- Carries one of three fixing points of a tracked robot's suspension frame, clear of the hull's side.
- Datum: outer face of the hull wall, which is 3 mm steel with a 32.3 mm hole.
- Inside the wall, two of the three places have a cross tube with a 32.1 mm bore, starting at the wall's inner face. The third has an upright plate with a notch 32.1 mm high, which ends 20 mm inside the datum.
- Outside, the frame's inner plate lies 72.2 mm from the datum and has a 20.3 mm hole. An M14 bolt, class 8.8 at 135 N m, clamps it and reaches 25.5 mm past the plate's face toward the hull.
- Worst load: 6.3 kN upward, acting 102 mm outside the datum.
- Outdoors, hosed down.
- 360 a year.

The load bends the stub most at the wall: 6.3 kN x 102 mm = 643 N m. Solid S355 bar of 38.1 mm has a section modulus of 5,430 mm³, so it sees 118 MPa. Bright bar needs turning only at its ends.

The inner end is a spigot of 31.9 mm, 19 mm long. It passes through the wall and enters tube or notch, so one part suits all three places and locates itself for welding. Even alone the spigot would see 202 MPa. Its shoulder sits on the wall, where the weld runs round the full diameter. The notch is 20 mm deep from the datum. A spigot of that length would have no end clearance, and a slightly long one would hold the shoulder off the wall; 19 mm leaves 1 mm.

The outer end is faced 72.2 mm from the shoulder and gives the frame plate a flat ring round its hole. The M14 thread is 32 mm deep for 25.5 mm of bolt. With its tapping drill it ends 34 mm short of the wall, so the most heavily bent length stays solid.

CAD program (build123d, mm):

```python
"""Hull stub."""

import math
from build123d import *

PLATE = 4.76
PITCH = {3: 0.5, 4: 0.7, 5: 0.8, 6: 1, 8: 1.25, 12: 1.75, 14: 2}  # coarse threads
HALF = 275
GAUGE = 754
FRAME_GAP = 50
FRAME_OUT = FRAME_GAP / 2 + PLATE
STUB_D, STUB_L, CROSS_WALL = 38.1, GAUGE / 2 - FRAME_OUT - HALF, 3


def polar(start, length, angle):
    return (start[0] + length * math.cos(math.radians(angle)), start[1] + length * math.sin(math.radians(angle)))


def heading(a, b):
    """Direction of the line that touches circles a and b (x, y, radius) and keeps them on its left; a negative radius lies on its right."""
    return math.degrees(math.atan2(b[1] - a[1], b[0] - a[0]) + math.asin((a[2] - b[2]) / math.dist(a[:2], b[:2])))


def chamfered(section):
    """The points of a turned section; (r, z, c) is a corner with a chamfer of c."""
    points = []
    for k, p in enumerate(section):
        for other in (section[k - 1], section[(k + 1) % len(section)]) if len(p) == 3 else (None,):
            points.append(polar(p, p[2], heading((*p[:2], 0), (*other[:2], 0))) if other else p)
    return points


def turned(section):
    return Plane.XZ * Face(Wire.make_polygon(chamfered(section)))


SPIGOT_R = STUB_D / 2 - CROSS_WALL - 0.1
STUB = [(0, -19), (SPIGOT_R, -19, 1), (SPIGOT_R, 0), (STUB_D / 2, 0, 0.3), (STUB_D / 2, STUB_L, 1), (0, STUB_L)]  # the spigot ends 1 mm short of the notch's end
STUB_TAP = 32


def tapped(points, d, depth, plane):
    """Blind tapped holes into the part that is being built, below plane."""
    return [plane * Pos(*p) * Solid.revolve(turned([(0, 0), (d / 2, 0), (d / 2, -depth), ((d - PITCH[d]) / 2, -depth), ((d - PITCH[d]) / 2, -depth - 3 * PITCH[d]), (0, -depth - 3 * PITCH[d])]), 360, Axis.Z) for p in points]


with BuildPart() as stub:
    revolve(turned(STUB), Axis.Z)
    add(tapped([(0, 0)], 14, STUB_TAP, Plane.XY.offset(STUB_L)), mode=Mode.SUBTRACT)

result = stub.part
```
